The nut draws an oil port tight against the mouth of a pressure vessel from outside.

- The port's M30x1.5 thread is 9.5 mm long. Datum: the thread's outer end.
- Beyond that end the port is 28.3 mm across, and the nut comes on over it. Spanner flats start right at the datum and must stay free.
- It bears on a steel spacer, 40 mm across with a 30.1 mm bore, 8 mm in from the datum.
- Tightened to 40 N m, about 6.7 kN. The seal behind the spacer can add up to 5.3 kN.
- Dealers undo it with a hook spanner for 40-42 mm nuts (DIN 1810).
- Outdoors; 4,000 needed each year.

A hexagon would need large bar and a spanner that swings round the port. The hook spanner asks for a round nut, which turns from C45 tube with little waste.

It is 40 mm across, to suit the spanner and the spacer, and 8 mm high, so it fills the space up to the flats without covering them. Even with both loads added, 12 kN shears the thread at only about 34 MPa, taking half of its 8 mm length as metal.

Four slots, 5 mm wide and 2 deep, give the spanner a hold every quarter turn. They are open at both ends, running out in the bevel at the outer one, so a side cutter makes them in straight passes, and 3 mm of metal is left outside the thread. The outer face is bevelled, and the nut is blackened.

The part in build123d (millimetres):

```python
"""Port nut, standing on its bearing face; z points out of the vessel, and the brief's datum is at z = 8."""

from build123d import *

EDGE = 0.3
SHANK_D = 30
PORT_NUT_D, PORT_NUT_H, PORT_SLOT_W = 40, 8, 5  # hook spanner DIN 1810, 40-42
SLOTS, SLOT_DEPTH, NUT_BEVEL, NUT_BEVEL_H = 4, 2, 2.5, 1.5


def profile(*corners):
    """A half section through (radius, z) corners; a third number rounds that corner."""
    with BuildSketch(Plane.XZ) as half:
        Polygon(*[c[:2] for c in corners], align=None)
        for r, z, radius in (c for c in corners if len(c) == 3):
            fillet(half.vertices().sort_by_distance((r, z))[0], radius)
    return half.sketch


def boss(d, z0, z1, mode=Mode.ADD):
    with Locations((0, 0, (z0 + z1) / 2)):
        Cylinder(d / 2, z1 - z0, mode=mode)


def bore(d, z0, z1):
    boss(d, z0, z1, Mode.SUBTRACT)


def rims(piece, *places):
    """The circular edges at these (diameter, z)."""
    return [piece.edges().filter_by(GeomType.CIRCLE).sort_by_distance((d / 2, 0, z))[0] for d, z in places]


thread = SHANK_D
d = PORT_NUT_D
height = PORT_NUT_H
slot = PORT_SLOT_W

with BuildPart() as nut:
    revolve(profile((0, 0), (d / 2, 0), (d / 2, height - NUT_BEVEL_H), (d / 2 - NUT_BEVEL, height), (0, height)))
    bore(thread, 0, height)
    chamfer(rims(nut, (d, 0)), EDGE)
    with PolarLocations(d / 2, SLOTS):
        Box(2 * SLOT_DEPTH, slot, 2 * height, mode=Mode.SUBTRACT)

result = nut.part
```
